Design the lid between a treatment head's hollow neck and its coupler ring. The neck's end face is z = 0, up is positive.

- Neck: 70 mm across, with a seat of 57 mm, 1.7 mm deep. Inside, a rack rises to z = −5.
- Coupler ring: stands at z = 3, bore 55 mm, and must be centred on the neck. Its four M3 screws pass down into the neck on 31.5 mm radius at 15°, 100°, 195° and 285°.
- The robot's plug ends at z = 5, with lugs from there to z = 10. An O-ring 15 × 2.5 mm must be squeezed about a fifth against that end.
- One lug must be stopped by a 3 mm dowel at (−8.55, 22) when the head is twisted home, with up to 5 N m by hand.

Splashes from above. 150 a year.

This piece has to line up two others, so all its diameters are turned from one bar of aluminium 6061-T6. The disc is 70 mm across and 3 mm thick, the distance between neck and ring. A spigot of 56.96 mm, 1.5 mm high, drops into the neck's seat and stays 3.5 mm clear of the rack. A step of 54.96 mm, 1 mm high, centres the coupler ring above. Both fit with 0.02 mm all round.

A pocket of 20.4 mm in that step holds the O-ring. Its floor is at z = 3, so the ring has 2 mm for its 2.5 and is squeezed by a fifth.

The dowel's hole is reamed right through, 5.5 mm of metal. A 5 N m twist with a lever of 22 mm puts 227 N on the dowel, some 3 mm above its hole. With the tilt, the hole's mouth sees 227 / (3 × 5.5) + 6 × 227 × 5.5 / (3 × 5.5²) = 96 MPa, well below yield. Four 3.4 mm holes let the ring's screws pass.

Metal on metal alone doesn't seal the lid to the neck: splashes would creep in under the disc and through the 0.02 mm round the spigot. So the neck's end face gets a thin film of flange sealant before the lid is screwed down. The film also runs round the inner side of the four screws, since water can come down their holes. The dowel is pressed in, and plugs its own hole. Whoever takes the lid off must clean both faces and seal them afresh.

The part in OpenSCAD (millimetres):

```openscad
// Neck cap. z = 0 is the face of the robot's tool flange; the neck's end face, z = 0 in the brief, lies at z = -31 here, and takes flange sealant.

$fn = 96;

clearance = 3.4;  // M3, ISO 273, medium
edge = 0.3;  // chamfer of turned edges
fit = 0.02;
eps = 0.01;

// Neck
spine = 35;
seat = 28.5;
top = -28;
cap = -31;

// Coupler
reach = 27;
wide = [20, 14, 14, 14];  // one lug is wider, so that the head goes on one way only
screws = 31.5;
angles = [15, 100, 195, 285];
stop = 3;

seat_r = seat - fit;
rim_r = reach + 0.5 - fit;
recess_r = 10.2;
bottom = cap - 1.5;
rim_top = top + 1;

module neck_cap() {
    rotate_extrude($fn = 192)
        polygon([
            [0, bottom],
            [seat_r - edge, bottom], [seat_r, bottom + edge],
            [seat_r, cap],
            [spine - edge, cap], [spine, cap + edge],
            [spine, top - edge], [spine - edge, top],
            [rim_r, top],
            [rim_r, rim_top - edge], [rim_r - edge, rim_top],
            [recess_r + edge, rim_top], [recess_r, rim_top - edge],
            [recess_r, top],
            [0, top]
        ]);
}

module screw_holes() {
    for (a = angles)
        rotate([0, 0, a])
            translate([screws, 0, cap - eps])
                cylinder(d = clearance, h = top - cap + 2 * eps);
}

module stop_pin_hole() {
    translate([-(wide[1] + stop) / 2 - 0.05, 22, bottom - eps])
        cylinder(d = stop, h = rim_top - bottom + 2 * eps);
}

difference() {
    neck_cap();
    screw_holes();
    stop_pin_hole();
}
```
